The middle shelf of a robot's tower carries the electronics, under 0.5 kg in all, and students should see the lights of boards on either side of it. Coordinates are from its centre, in mm.

- Posts, 54 square, clamp it from above and below at (±83, ±93). Each has M3 screws at (±23, ±23) from its axis, and 4.6 pegs, 1.8 high, at (0, ±20). Both posts' pegs share one hole.
- M3 fixings: controller board at (-50 and 4, -101 and -9); computer, hung below, at (-39 and 47, -71 and -13); lidar box at (8 and 56, 28); converter at (±27.5, 92).
- The computer's fan, 40 square at (-12, -38), draws air from above. Its frame ends 1 below the shelf's upper face.
- Cables with plugs up to 20 rise at (±84, -53).
- Indoors; five a year.

The lights must show through, so the shelf is clear cast acrylic, laser-cut. A new hole pattern then needs only a new drawing, which suits five a year.

Thickness follows from the pegs. Two of 1.8 mm meet in each hole and take 3.6 mm, so 3 mm sheet would hold the posts apart. 5 mm leaves 1.4 mm between them.

The outline is 222 x 242 mm, 1 mm beyond the posts all round. Screw holes are 3.6 mm, so that M3 threads don't bear on the acrylic, and peg holes are 5 mm.

The fan's frame stands up into the shelf, so its vent is 42 mm square: 1 mm clear at each side, with 4 mm corner radii to avoid sharp notches. Two 22 mm holes pass the cables with their plugs on.

The part in FreeCAD (millimetres):

```python
"""Shelf."""

import FreeCAD as App
import Part
from FreeCAD import Vector

SIDES = (-1, 1)


def grid(x, y, centre=(0, 0)):
    """The corners of a rectangle x by y."""
    return [(centre[0] + i * x / 2, centre[1] + j * y / 2) for j in SIDES for i in SIDES]


GROMMET_X, GROMMET_Y, GROMMET_HOLE = 84, -53, 22  # the harness passes with its plugs
GROMMETS = [(s * GROMMET_X, GROMMET_Y) for s in SIDES]
TOWER_W, TOWER_L = 220, 240
POST_W = 54
POST_NOTCH = 8
PEG_Y = 20
PEG_HOLE = 5
POST_HOLES = grid(POST_W - POST_NOTCH, POST_W - POST_NOTCH)
POSTS = grid(TOWER_W - POST_W, TOWER_L - POST_W)
TOWER_SCREWS = [(px + x, py + y) for px, py in POSTS for x, y in POST_HOLES]
PEGS = [(px, py + s * PEG_Y) for px, py in POSTS for s in SIDES]
PLATE_T, PLATE_OVER, PLATE_R, PLATE_HOLE = 5, 1, 2, 3.6
SPIN_BOARD_AT = (-23, -55)
SPIN_BOARD_HOLES = grid(54, 92)
SPIN_STANDOFFS = [(SPIN_BOARD_AT[0] + x, SPIN_BOARD_AT[1] + y) for x, y in SPIN_BOARD_HOLES]
COMPUTER_AT = (4, -42)
COMPUTER_HOLES = grid(86, 58)
COMPUTER_STANDOFFS = [(COMPUTER_AT[0] + x, COMPUTER_AT[1] + y) for x, y in COMPUTER_HOLES]
SINK_AT = (-16, 4)
VENT_W = 42
VENT_R = 4
FAN_AT = (COMPUTER_AT[0] + SINK_AT[0], COMPUTER_AT[1] + SINK_AT[1])
BOX_AT = (32, 28)
BOX_SCREWS = [(BOX_AT[0] + s * 24, BOX_AT[1]) for s in SIDES]
CONVERTER_EARS = 55
CONVERTER_AT = (0, 92)
CONVERTER_SCREWS = [(CONVERTER_AT[0] + s * CONVERTER_EARS / 2, CONVERTER_AT[1]) for s in SIDES]


def rounded_plate(x, y, r, centre=(0, 0)):
    """A plate x by y with its upright edges rounded."""
    box = Part.makeBox(x, y, PLATE_T, Vector(centre[0] - x / 2, centre[1] - y / 2, 0))
    upright = [e for e in box.Edges if abs(e.CenterOfMass.z - PLATE_T / 2) < 1e-6]
    return box.makeFillet(r, upright)


def holes(points, diameter):
    """Cylinders through the plate at the points."""
    return [Part.makeCylinder(diameter / 2, PLATE_T, Vector(x, y, 0)) for x, y in points]


shelf = rounded_plate(TOWER_W + 2 * PLATE_OVER, TOWER_L + 2 * PLATE_OVER, PLATE_R)
screws = TOWER_SCREWS + SPIN_STANDOFFS + COMPUTER_STANDOFFS + BOX_SCREWS + CONVERTER_SCREWS
cuts = holes(screws, PLATE_HOLE)
cuts += holes(PEGS, PEG_HOLE)
cuts += holes(GROMMETS, GROMMET_HOLE)
cuts.append(rounded_plate(VENT_W, VENT_W, VENT_R, FAN_AT))

result = shelf.cut(cuts)
Part.show(result)
```
